Top half of a folding quadcopter's body, 60,000 yearly. Millimetres: x left, y aft, z from the ground, origin midway between the rotors. The lower half meets it at z 37, screwed from below at (±26, -62.5), (±19.3, -16 and 5.4; z 39.5) and (±30.7, 57.8). Four arms turn about (±48.9, ±60.2); their eyes fill z 34.3 to 41, bored 5.8 above z 38.65 and hollow below. Splayed 33.5 degrees fore and aft, they fold inward 120 (front) and 139. Landing lifts each arm with 12 N, 55 out. In each hollow slides a sprung ring, bored 5.2, at z 36.3 to 37.6 with the arm open; a 2.2 screw enters at z 32.2. Screwed on: nose at (±11, -74.5, 37), tail cover at (±19.2, 46, 45), the latter from below through the lower half's posts, which end at z 43.7. Inside: flight board at (±18, -57 and -33), z 44.6, and GPS at (0, -3 and 19), z 49.8. The power key's top is at (0, -27.2, 48.8). A latched sensor foot, 25.2 x 35, plugs in at (0, -49.2, 52).

Each landing puts 12 x 55 = 660 N mm into a hinge, so stub tops and hinge posts are one piece with the deck. It is injection moulded in PC-ABS, which is tough, with a skin of 1.2 and stubs of 1.1.

The post is 5.55 thick in the arm's eye and about 4.9 in the sprung ring, and is cored for the screw. A ring 12 across bears on the eye's roof, so the post doesn't take the bending alone; crossed ribs and a spine tie both to the stub. The ends of the slots stop the arms, open and folded.

The tail cover leaves a large opening, so a shelf and webs under it tie the rear stubs to each other and to the deck.

The power button is a tongue of the deck, 7.8 across. Its neck is thinned to 0.8 to bend, and its stem ends 0.25 above the key. The sensor's well leaves 0.2 round the foot, and its walls open upward by 4 degrees to lead it in.

The model, in CadQuery:

```python
"""Upper shell."""

import math
import cadquery as cq

FLANK = 1.2
WALL = 1.1
THIN = 1.0
DRAFT = 1.0
SEAM = 0.2
BOSS_D, BOSS_DRAFT = 3.6, 0.6
SCREW = 1.7
HINGE_SCREW = 2.2
PILOT = {SCREW: 1.35, HINGE_SCREW: 1.75}  # cored for thread-forming screws
SPLIT_Z = 37
SHOULDER_Z = 47.4
OVER_Z = 60
NOSE_Y = -86.2
TAIL_Y = 58.4
WAIST = [(24.4, -28), (23.2, 54.5), (17, TAIL_Y)]
BREAST = [(16.2, NOSE_Y), (28.9, -69.3), (30.4, -30.5), (17, -11.2)]
BREAST_LEANS = [-7, 3, 1.5, 1.5, 1.5, 3, -7, -13]  # the nose's three facets overhang
WAIST_LEAN = 1.5
SHOULDER_LEAN = 42.5
BREAST_BEVEL_Z = 51.4
EDGE_R = 2
DECK = [(-96, 47), (-89, 49.4), (-81, 51.6), (-68, 54), (-52, 55.5), (-35, 56.5), (-20, 56.9), (10, 56.5), (31, 55.6), (45, 54.3), (62, 51.9)]
CROWN_R = 260
NOSE_SEAM = [(15.5, -81.1), (27, -67.7), (34, -67.7)]
TAIL_SEAM = [(8, 30.4), (15.8, 31.2), (26, 42.2)]
SCOOP_Y, SCOOP_W, SCOOP_L, SCOOP_DEEP = -69.8, 28, 7.4, 1.9
GRILLE_SLOTS, GRILLE_PITCH, GRILLE_SLOT = 16, 1.65, (0.6, 1.1)
GILL_Y, GILL_PITCH, GILL_W, GILL_X, GILL_SWEEP, GILL_DEEP = 19.4, 6, 3.5, (16.9, 22.3), 5.6, 1.3
BUTTON_Y, BUTTON_D, BUTTON_SLOT, BUTTON_NECK, BUTTON_L = -25.2, 7.8, 0.8, 3.6, 6
KEY_Y, KEY_GAP, NECK_T = BUTTON_Y - 2, 0.25, 0.8
TOWER_Z = 39.5
SHELF_Z = (43.7, 45.02)
FRAME_X, FRAME_Y, FRAME_Z = (15.4, 21.7), (41, 51.2, 53.8), (46.3, 50.5)  # under the tail cover
SHELL_SCREWS, TAIL_SCREW_AT = [(26, -62.5, SPLIT_Z), (19.3, -16, TOWER_Z), (19.3, 5.4, TOWER_Z)], (19.2, 46)
NOSE_SCREW_AT = (11, -74.5)
HINGE_X = 48.9
HINGE_Y = 60.2
ARM_ANGLE = 33.5
FOLD = {"front": 120, "rear": 139}
STUB_R, STUB_FLARE, STUB_L, STUB_TOP, STUB_BLEND, SLOT_Z, STOP_X = 9.5, 7, 48, 45, 0.8, (32.8, 41.25), -3
ARM_R = 8
ARM_TAPER = 1.2
ARM_Z = (34.3, 41)
STUB_SCREW_AT = (-16.5, 8)
POST_D, STEM_D, POST_Z, PLAY, SPINE_L = 5.6, 5, 32.2, 0.2, 19.5
LOBE_Z = (38.35, 39.9)
PLINTH_Y = -49.2
PLINTH = (25.2, 35)
PLINTH_R = 3.4
PLINTH_Z = (52, 65)
WELL_LEAN = 4
PLUG = (10, 3.6, 4)
LATCH_Y = PLINTH_Y + 2
LATCH_L = 7
BOARD_T = 0.8
FLIGHT_AT = (0, -42, 43)
FLIGHT_HOLES = [(18, -15), (18, 9)]
GPS_AT = (0, 8, 49)
GPS_HOLE_Y = 11
SWITCH_H = 5
GROMMET = (5, 3.2, 0.8)


def tan(degrees):
    return math.tan(math.radians(degrees))


def polar(r, degrees):
    return r * math.cos(math.radians(degrees)), r * math.sin(math.radians(degrees))


def both(half):
    """A whole plan from its left half."""
    return [*half, *((-x, y) for x, y in reversed(half))]


def pair(*points):
    """Each point and its twin on the right."""
    return [(side * p[0], *p[1:]) for p in points for side in (1, -1)]


def twins(shape):
    return shape.mirror("YZ", union=True)


def oblong(w, l, x=0, y=0):
    return [(x - w / 2, y - l / 2), (x + w / 2, y - l / 2), (x + w / 2, y + l / 2), (x - w / 2, y + l / 2)]


def moved_in(plan, by):
    """An anticlockwise plan with each edge moved inward by its own amount."""
    edges = []
    for a, b, shift in zip(plan, [*plan[1:], plan[0]], by):
        n = cq.Vector(a[1] - b[1], b[0] - a[0], 0).normalized()
        edges.append((n.x, n.y, n.x * a[0] + n.y * a[1] + shift))
    return [((c * e - b * f) / (a * e - b * d), (a * f - c * d) / (a * e - b * d)) for (a, b, c), (d, e, f) in zip([edges[-1], *edges], edges)]


def outline(plan, z, r=0):
    wire = cq.Wire.makePolygon([cq.Vector(x, y, z) for x, y in plan], close=True)
    return wire.fillet2D(r, wire.Vertices()) if r else wire


def drafted(plan, z0, z1, lean=DRAFT, r=0, inset=0, past=0):
    """A block on a plan at z0 that narrows toward z1; lean is one angle, or one for each edge. It starts past z0 by past."""
    leans = lean if isinstance(lean, list) else [lean] * len(plan)
    way, wires = math.copysign(1, z1 - z0), []
    for rise in (-past, abs(z1 - z0)):
        by = [inset * math.hypot(1, tan(a)) + rise * tan(a) for a in leans]
        wires.append(outline(moved_in(plan, by), z0 + way * rise, r and max(r - min(by), 0.3)))
    return cq.Workplane(obj=cq.Solid.makeLoft(wires, True))


def peg(d, z0, z1, x=0, y=0, lean=BOSS_DRAFT):
    """A round boss or core of diameter d at z1 that widens toward z0."""
    base, way, h = cq.Vector(x, y, z0), cq.Vector(0, 0, z1 - z0), abs(z1 - z0)
    if lean:
        return cq.Workplane(obj=cq.Solid.makeCone(d / 2 + h * tan(lean), d / 2, h, base, way))
    return cq.Workplane(obj=cq.Solid.makeCylinder(d / 2, h, base, way))


def across(section, x0, x1):
    """A prism along x on a section of (y, z) points."""
    return cq.Workplane("YZ", origin=(x0, 0, 0)).polyline(section).close().extrude(x1 - x0)


def bevel(half, k, z, lean, inset=0):
    """All that lies outside the plane through edge k of a plan at height z, leaning inward."""
    plan = moved_in(both(half), [(z - SPLIT_Z) * tan(WAIST_LEAN)] * 2 * len(half))
    a, b = plan[k], plan[k + 1]
    out = cq.Vector(b[1] - a[1], a[0] - b[0], 0).normalized()
    normal = (out + cq.Vector(0, 0, tan(lean))).normalized()
    plane = cq.Plane(origin=cq.Vector(*a, z) - normal * inset, normal=normal)
    return cq.Workplane(plane).rect(400, 400).extrude(200)


def pilot(screw, z0, z1, x=0, y=0):
    """A screw's cored hole from z0 to z1, with a lead-in."""
    r, way, taper = PILOT[screw] / 2, math.copysign(1, z1 - z0), abs(z1 - z0) * tan(BOSS_DRAFT)
    section = [(0, z0), (r + 0.2, z0), (r + taper / 3, z0 + way * 0.3), (r - taper * 2 / 3, z1), (0, z1)]
    return cq.Workplane("XZ", origin=(x, y, 0)).polyline(section).close().revolve(360, (0, 0), (0, 1))


def under_deck(inset=0):
    """All that lies under the deck, which is crowned both ways."""
    axis_z = DECK[6][1] - CROWN_R
    return (
        cq.Workplane("YZ")
        .spline([(y, z - inset) for y, z in DECK])
        .lineTo(DECK[-1][0], 20)
        .lineTo(DECK[0][0], 20)
        .close()
        .revolve(40, (0, axis_z), (1, axis_z))
        .rotate((0, 0, axis_z), (0, 1, axis_z), -20)
    )


def top_at(body, x, y):
    """The height of a body's top over a point of the plan."""
    line = cq.Edge.makeLine(cq.Vector(x, y, 0), cq.Vector(x, y, 100))
    return max(v.Z for v in line.intersect(body.val()).Vertices())


def deck_z(y):
    return top_at(under_deck(), 0, y)


def fuselage(inset=0, past=0):
    """The fuselage above the split: a waist with sloping shoulders and a wide, faceted breast."""
    waist = drafted(both(WAIST), SPLIT_Z, OVER_Z, WAIST_LEAN, inset=inset, past=past)
    breast = drafted(both(BREAST), SPLIT_Z, OVER_Z, BREAST_LEANS, inset=inset, past=past)
    shoulder = bevel(WAIST, 0, SHOULDER_Z, SHOULDER_LEAN, inset)
    waist = waist.cut(shoulder).cut(shoulder.mirror("YZ"))
    slope = bevel(BREAST, 2, BREAST_BEVEL_Z, 45, inset)
    breast = breast.cut(slope).cut(slope.mirror("YZ"))
    skin = waist.union(breast).intersect(under_deck(inset))
    # brows
    skin = skin.edges().filter(lambda e: e.Length() > 30 and abs(e.Center().x) > 25 and e.Center().z > 50).fillet(EDGE_R - inset)
    # tail
    return skin.edges().filter(lambda e: e.Center().y > WAIST[1][1] - 1.2 and e.Center().z > SPLIT_Z + 0.1).fillet(EDGE_R - 0.4 - inset)


INSIDE = fuselage(FLANK, 2)
MID_WALL = fuselage(WALL / 2, 2)  # inner parts end within the wall


def corner_places(shape, end=0):
    """A shape drawn at the rear left hinge, and its mirror images at the other hinges; end is 1 for the rear pair only, -1 for the front pair."""
    placed = shape.rotate((0, 0, 0), (0, 0, 1), ARM_ANGLE).translate((HINGE_X, HINGE_Y, 0))
    if end <= 0:
        placed = placed.mirror("XZ", union=end == 0)
    return twins(placed)


def finger(r, length, angles, z):
    """A wire with a round end about the origin; its two sides run toward -x and close in by angles."""
    a, b = polar(r, -90 - angles[0]), polar(r, 90 + angles[1])
    ends = [(-length, p[1] + way * (length + p[0]) * tan(angle)) for p, way, angle in ((a, 1, angles[0]), (b, -1, angles[1]))]
    return cq.Workplane(origin=(0, 0, z)).moveTo(*a).threePointArc((r, 0), b).lineTo(*ends[1]).lineTo(*ends[0]).close().val()


def stub(z1, inset=0, past=0):
    """Half a stub, from the split to z1."""
    rises = (-past, z1 - SPLIT_Z - inset)
    wires = [finger(STUB_R - inset - rise * tan(DRAFT), STUB_L, (0, -STUB_FLARE), SPLIT_Z + rise) for rise in rises]
    half = cq.Workplane(obj=cq.Solid.makeLoft(wires, True))
    return half.faces(">Z").edges("not <X").fillet(1.4 - inset)


def slot_ends():
    """For the front and the rear stubs, where the folded arm meets the wall."""
    turns = {-1: math.radians(FOLD["front"] + ARM_TAPER), 1: math.radians(FOLD["rear"] + ARM_TAPER)}
    return [(end, (STUB_R * math.cos(turn) - ARM_R - 0.03) / math.sin(turn)) for end, turn in turns.items()]


def nose_zone():
    return drafted(both([(NOSE_SEAM[-1][0], -100), *reversed(NOSE_SEAM)]), SPLIT_Z, OVER_Z, -0.6, past=3)


def tail_zone():
    over_stubs = drafted(both([*TAIL_SEAM, (TAIL_SEAM[-1][0], 65)]), SHELF_Z[1], OVER_Z, -0.6)
    return over_stubs.union(drafted(oblong(43, 16, 0, TAIL_Y), SPLIT_Z - 1, STUB_TOP + 1, -0.6))


def well(grow=0):
    """The deck's recess for the plinth; it opens upward to lead that in."""
    return drafted(oblong(*PLINTH, 0, PLINTH_Y), PLINTH_Z[0] - grow, OVER_Z, -WELL_LEAN, r=PLINTH_R, inset=-PLAY - grow)


def scoop(grow=0):
    """The air scoop ahead of the plinth: a ramp down to a steep grille."""
    top, lip = deck_z(SCOOP_Y), SCOOP_Y - SCOOP_L
    side = [(SCOOP_Y + 1.5, top + 2), (SCOOP_Y - 1.5, top - SCOOP_DEEP - 0.3), (lip - 3, deck_z(lip) - 0.1), (lip - 3, top + 2)]
    ramp = across(moved_in(side[::-1], [-grow] * 4), -20, 20)
    return ramp.intersect(drafted(oblong(SCOOP_W + 2 * grow, 30, 0, SCOOP_Y), top, top - 5, 12, past=4))


def gill_plan(y, w):
    return [(GILL_X[0], y), (GILL_X[1], y + GILL_SWEEP), (GILL_X[1], y + GILL_SWEEP + w), (GILL_X[0], y + w)]


def hanging(d, z, x, y):
    """A boss that hangs from the deck down to z."""
    return peg(d, OVER_Z, z, x, y).intersect(MID_WALL)


def cored(screw, z, x, y):
    """The hole in such a boss: up to the deck's inside, or as far as a core pin reaches."""
    return pilot(screw, z, min(top_at(INSIDE, x, y) - 0.3, z + 9 * PILOT[screw]), x, y)


def tail_frame():
    """A shelf and webs under the tail cover, which tie the rear stubs to each other and to the deck."""
    (x0, x1), (y0, y1, y2), (low, high), edge = FRAME_X, FRAME_Y, FRAME_Z, WAIST[1][0] - 0.2
    shelf = drafted(both([(x0, y1), (x0, y0), (edge, y0), (edge, y2 - 1), (x1, y2)]), *SHELF_Z)
    web = drafted(oblong(1.4, y2 - TAIL_SEAM[1][1] + 0.5, x0 + 0.8, (y2 + TAIL_SEAM[1][1] - 0.9) / 2), SHELF_Z[0] + 0.5, high, 0.6)
    web = web.cut(across([(20, 40), (y0 + 0.1, 40), (y0 + 0.1, SHELF_Z[1]), (y0 - 1.2, low), (20, low)], 0, x1))
    web = web.cut(across([(y0 + 4, high), (y2, low + 1), (y2, OVER_Z)], 0, x1))
    outer = drafted(oblong(1.4, 8, x1 - 0.7, y0 - 1.5), SHELF_Z[0] + 0.5, high, 0.6).intersect(fuselage(WALL + SEAM, 2))
    cross = drafted(oblong(2 * x0 + 1, 1.4, 0, (y1 + y2) / 2), SHELF_Z[0] + 0.5, low + 1, 0.6)
    return shelf.union(twins(web)).union(twins(outer)).union(cross)


shell = fuselage().union(corner_places(stub(STUB_TOP)))
# blend the front stubs into the breast's sides
shell = (
    shell.edges()
    .filter(lambda e: 27 < abs(e.Center().x) < 32 and -64 < e.Center().y < -33 and SPLIT_Z + 0.1 < e.Center().z < STUB_TOP + 1)
    .fillet(STUB_BLEND)
)
shell = shell.cut(INSIDE).cut(corner_places(stub(STUB_TOP, WALL, 2)))

# a rim ahead of the tail cover, with a knee under each end and two gussets past the gills
rim = drafted(both([*TAIL_SEAM, (TAIL_SEAM[-1][0], 43)]), FRAME_Z[0], OVER_Z, -1.2, inset=-FLANK)
knee = drafted(oblong(4, 6.4, FRAME_X[1] + 0.7, FRAME_Y[0] - 2.6), SHELF_Z[0], OVER_Z, -0.6)
gusset = drafted(oblong(FLANK, 16, FRAME_X[0] + 0.2, GILL_Y + 3), FRAME_Z[0], OVER_Z, -0.5).intersect(
    across([(GILL_Y - 5, 54), (GILL_Y + 11, FRAME_Z[0]), (GILL_Y + 11, OVER_Z), (GILL_Y - 5, OVER_Z)], 0, 30)
)
for part in (rim, twins(knee), twins(gusset)):
    shell = shell.union(part.intersect(MID_WALL))
shell = shell.cut(nose_zone()).cut(tail_zone())
shell = shell.union(tail_frame())
shell = shell.cut(twins(peg(SCREW + 0.2, SHELF_Z[0] - 1, SHELF_Z[1] + 1, *TAIL_SCREW_AT, 0)))

# the openings in which the arms swing; each one's two ends are its arm's stops
for end, far in slot_ends():
    slot = drafted([(far, -12), (12, -12), (12, 12), (STOP_X, 12), (STOP_X, -5), (far, -5)], SPLIT_Z, SLOT_Z[1], past=0.5)
    shell = shell.cut(corner_places(slot, end))
for end, far in slot_ends():  # gussets behind the stops
    stop = drafted(oblong(1.5, 5.6, far - 0.9, 3.1 - STUB_R), STUB_TOP - WALL / 2, SPLIT_Z, 0.6)
    shell = shell.union(corner_places(stop.intersect(stub(STUB_TOP, WALL / 2, 1)), end))

# hinge posts: a journal for the arm, a lead-in and a stem for the detent cam; a ring takes the arm's bending
root, step = STUB_TOP - WALL / 2, LOBE_Z[0] + 0.2
post = peg(POST_D - 0.05, root, step + 0.25).union(peg(STEM_D, step + 0.25, step, lean=45)).union(peg(STEM_D - 0.14, step + 0.1, POST_Z))
ring = peg(12, root, ARM_Z[1] + 0.1).cut(peg(9.6, ARM_Z[1], root + 1))
# spokes and a spine carry each post; the spring presses the arm on the spokes' inner ends, and a pad backs the open stop
spine = drafted(oblong(SPINE_L + STUB_R - 0.7, FLANK, (STUB_R - 0.7 - SPINE_L) / 2), root, SLOT_Z[1] + 0.1, 0.5)
post = post.union(ring).union(spine)
for angle in (50, -50):
    for length, z in ((11, SLOT_Z[1]), (8.4, ARM_Z[1] + 0.02)):
        post = post.union(drafted(oblong(length, WALL), root, z, 0.5).rotate((0, 0, 0), (0, 0, 1), angle))
post = post.cut(pilot(HINGE_SCREW, POST_Z, root - 0.6))
pad = drafted([(STOP_X - 0.1, ARM_R), (STOP_X - 0.1, STUB_R - 0.2), (-12, STUB_R + 0.9), (-12, STUB_R + 0.5)], root, SPLIT_Z, 0.5)
shell = shell.union(corner_places(post)).union(corner_places(pad.intersect(stub(STUB_TOP, 0.3, 1))))
u, v = STUB_SCREW_AT  # a screw closes each rear stub to a box
stub_boss = drafted(oblong(BOSS_D + 0.2, 4.8, u, v + 0.5), root, SPLIT_Z, 0.6, r=1.2).cut(pilot(SCREW, SPLIT_Z, root - 0.6, u, v))
shell = shell.union(corner_places(stub_boss, 1))

# bosses: lower shell, nose face, flight board, GPS module
bosses = [(BOSS_D, *at) for at in pair(*SHELL_SCREWS, (*NOSE_SCREW_AT, SPLIT_Z))]
bosses += [(GROMMET[0] - 0.4, x, FLIGHT_AT[1] + y, FLIGHT_AT[2] + BOARD_T + GROMMET[2]) for x, y in pair(*FLIGHT_HOLES)]
bosses += [(BOSS_D, 0, GPS_AT[1] + y, GPS_AT[2] + BOARD_T) for y in (GPS_HOLE_Y, -GPS_HOLE_Y)]
for d, x, y, z in bosses:
    shell = shell.union(hanging(d, z, x, y))
for _, x, y, z in bosses:
    shell = shell.cut(cored(SCREW, z, x, y))

# well for the obstacle sensor, with the socket's window and a slot for each latch
shell = shell.union(well(FLANK).intersect(MID_WALL)).union(scoop(FLANK).intersect(MID_WALL))
shell = shell.cut(well()).cut(scoop())
shell = shell.cut(cq.Workplane(origin=(0, PLINTH_Y, PLINTH_Z[0] - 0.5)).box(PLUG[0] + 0.1, PLUG[1] + 0.1, 3))
shell = shell.cut(
    cq.Workplane(origin=(0, 0, PLINTH_Z[0] - 0.5))
    .pushPoints(pair((PLINTH[0] / 2 - 0.95, LATCH_Y)))
    .box(2.1, LATCH_L + 0.6, 3)
)
shell = shell.cut(
    cq.Workplane(origin=(0, SCOOP_Y - 0.85, deck_z(SCOOP_Y) - 4))
    .rarray(GRILLE_PITCH, 1, GRILLE_SLOTS, 1)
    .rect(*GRILLE_SLOT)
    .extrude(5)
)

# the wall is backed where the gills are sunk in it
backing = drafted(gill_plan(GILL_Y, GILL_PITCH + GILL_W), SHOULDER_Z - 4, OVER_Z, -0.6, inset=-THIN)
backing = backing.intersect(bevel(WAIST, 0, SHOULDER_Z, SHOULDER_LEAN, GILL_DEEP + THIN)).intersect(MID_WALL).cut(tail_zone())
shell = shell.union(twins(backing))
# two blind gills in each shoulder
for y in (GILL_Y, GILL_Y + GILL_PITCH):
    pocket = drafted(gill_plan(y, GILL_W), SHOULDER_Z + 2, OVER_Z, -0.6, r=0.4, past=5)
    shell = shell.cut(twins(pocket.intersect(bevel(WAIST, 0, SHOULDER_Z, SHOULDER_LEAN, GILL_DEEP))))

# the power button is a tongue of the deck, with a stem down to the switch
top = deck_z(BUTTON_Y)
button = cq.Workplane(origin=(0, BUTTON_Y, top - 2.5))
gap = (
    button.circle(BUTTON_D / 2 + BUTTON_SLOT).extrude(4)
    .union(button.moveTo(0, BUTTON_L / 2).rect(BUTTON_NECK + 2 * BUTTON_SLOT, BUTTON_L).extrude(4))
    .cut(button.circle(BUTTON_D / 2).extrude(4))
    .cut(button.moveTo(0, BUTTON_D / 2).rect(BUTTON_NECK, BUTTON_D).extrude(4))
)
shell = shell.cut(gap)
shell = shell.cut(peg(5.6, top + 1, top - 0.2, 0, BUTTON_Y, 30))
neck = drafted(oblong(BUTTON_NECK + 2 * BUTTON_SLOT, 3.6, 0, BUTTON_Y + BUTTON_L - 1.4), top - 1.6, top, 20)
shell = shell.cut(neck.intersect(under_deck(NECK_T)))  # the neck is thinned to bend
shell = shell.union(peg(2, top - WALL + 0.3, FLIGHT_AT[2] + BOARD_T + SWITCH_H + KEY_GAP, 0, KEY_Y))

result = shell
```
